This plate closes the underside of a small cargo quadcopter's frame and carries its load. From the aircraft's centre, four arms 21 mm wide run out on the diagonals and lie on the plate; M4 bolts pass through at 41 and 72 mm along each, and each arm's inner end presses down with up to 450 N. M3 screws pass at (±15.25, ±15.25) and (±61, ±55.5) mm, and an 8 mm assembly pin at the centre. A 7 kg load hangs from two 20 mm straps threaded through the plate between the arms, fore and aft of a central block 52 mm square, and pulls up to 130 N in all. The aircraft flies in dust and lands on its bolt heads; 1,000 plates are needed a year.

The plate has to tie four arms together and hold two straps, with little mass. I rout it from 2 mm 6061-T6 sheet and anodise it: a flat outline with holes needs no tooling of its own, and changes cost nothing.

The middle is 122 mm wide, to reach past the outer bolts. Tongues 52 mm wide run 137 mm fore and aft, with large windows to save mass. Two more windows lighten the sides.

Each strap passes through a pair of slots, 25 x 6 mm, centred 48 mm from the middle, where the bay between the arms is open. The strap bears on the 18 mm bridge between the two slots. Half of 130 N at the middle of a 25 mm span gives about 35 MPa there, far below the alloy's yield near 275 MPa. The plate around the slots is to be proof-loaded. Square edges can chafe through the straps in flight and drop the load, so the edges of all four slots have a 0.8 mm radius, above and below. A corner-rounding cutter makes it from both faces, before anodising. It runs round the slots' ends too, as their straight sides are 19 mm long and a strap is 20 mm wide. All inside corners of the windows have a 5 mm radius, so one 5 mm cutter routes everything but the small screw holes and the slots' rounded edges.

The model, in CadQuery:

```python
"""Bottom plate."""

import math
import cadquery as cq

DECK_T = 2
M3_HOLE = 3.2
M4_HOLE = 4.2
STACK = 30.5  # the standard 30.5 x 30.5 board pattern
STACK_R = STACK / math.sqrt(2)
BOLT_R = (41, 72)  # arm bolts, along the arm
WAIST_X, WAIST_Y = 66, 61  # corners of the plate's widened middle
MID_X, MID_Y = 61, 55.5
STANDOFFS_MID = [(sx * MID_X, sy * MID_Y) for sx in (1, -1) for sy in (1, -1)]
SLOT_W = 3
KEEL_Y, KEEL_X, KEEL_END_X, KEEL_END_Y = 26, 118, 137, 16  # the bottom plate's tongues
KEEL_WINDOW_X, KEEL_WINDOW = 98, (56, 28)
BELLY_WINDOW_Y, BELLY_WINDOW = 44, (34, 16)
LOAD_SLOT_X, LOAD_SLOT_Y, LOAD_SLOT_L = 48, 12, 25  # two pairs for a payload's straps, in the open bays between the arms
LOAD_SLOT_EDGE_R = 0.8  # above and below, so that the edges don't chafe the straps
CENTRE_HOLE = 8  # for the assembly pin
ROTORS = [  # name, arm's angle; the other values aren't used for this plate
    ("front right", -45, 1, 2.5, 25),
    ("rear right", -135, -1, 60, 35),
    ("rear left", 135, 1, 88, 10),
    ("front left", 45, -1, 96, 15),
]


def both_sides(half):
    """Corners on the left of the x axis, and their images on the right."""
    return half + [(x, -y, radius) for x, y, radius in reversed(half) if y]


def polar(radius, angle):
    return radius * math.cos(math.radians(angle)), radius * math.sin(math.radians(angle))


def on_arms(radius):
    return [polar(radius, rotor[1]) for rotor in ROTORS]


quarter = [(KEEL_END_X, KEEL_END_Y, 3), (KEEL_X, KEEL_Y, 6), (WAIST_X + 5, KEEL_Y, 8), (WAIST_X, WAIST_Y, 5)]
outline = both_sides(quarter + [(-x, y, radius) for x, y, radius in reversed(quarter)])
plate = cq.Workplane("XY").polyline([c[:2] for c in outline]).close().extrude(DECK_T)
for x, y, radius in quarter:
    plate = (
        plate.edges("|Z")
        .filter(lambda e: abs(abs(e.Center().x) - x) < 0.01 and abs(abs(e.Center().y) - y) < 0.01)
        .fillet(radius)
    )

keel_windows = (
    cq.Workplane("XY")
    .rarray(2 * KEEL_WINDOW_X, 1, 2, 1)
    .rect(*KEEL_WINDOW)
    .extrude(DECK_T)
    .edges("|Z")
    .fillet(5)
)
belly_windows = (
    cq.Workplane("XY")
    .rarray(1, 2 * BELLY_WINDOW_Y, 1, 2)
    .rect(*BELLY_WINDOW)
    .extrude(DECK_T)
    .edges("|Z")
    .fillet(5)
)
load_slots = (
    cq.Workplane("XY")
    .rarray(2 * LOAD_SLOT_X, 2 * LOAD_SLOT_Y, 2, 2)
    .slot2D(LOAD_SLOT_L, 2 * SLOT_W)
    .extrude(DECK_T)
)

plate = (
    plate.faces(">Z")
    .workplane(origin=(0, 0, DECK_T))
    .pushPoints([spot for radius in BOLT_R for spot in on_arms(radius)])
    .hole(M4_HOLE)
    .pushPoints(on_arms(STACK_R) + STANDOFFS_MID)
    .hole(M3_HOLE)
    .pushPoints([(0, 0)])
    .hole(CENTRE_HOLE)
    .cut(keel_windows)
    .cut(belly_windows)
    .cut(load_slots)
)

# right round each slot, on both faces
plate = (
    plate.faces("|Z")
    .edges()
    .filter(
        lambda e: abs(abs(e.Center().x) - LOAD_SLOT_X) < LOAD_SLOT_L / 2 + 1
        and abs(abs(e.Center().y) - LOAD_SLOT_Y) < SLOT_W + 1
    )
    .fillet(LOAD_SLOT_EDGE_R)
)

result = plate
```
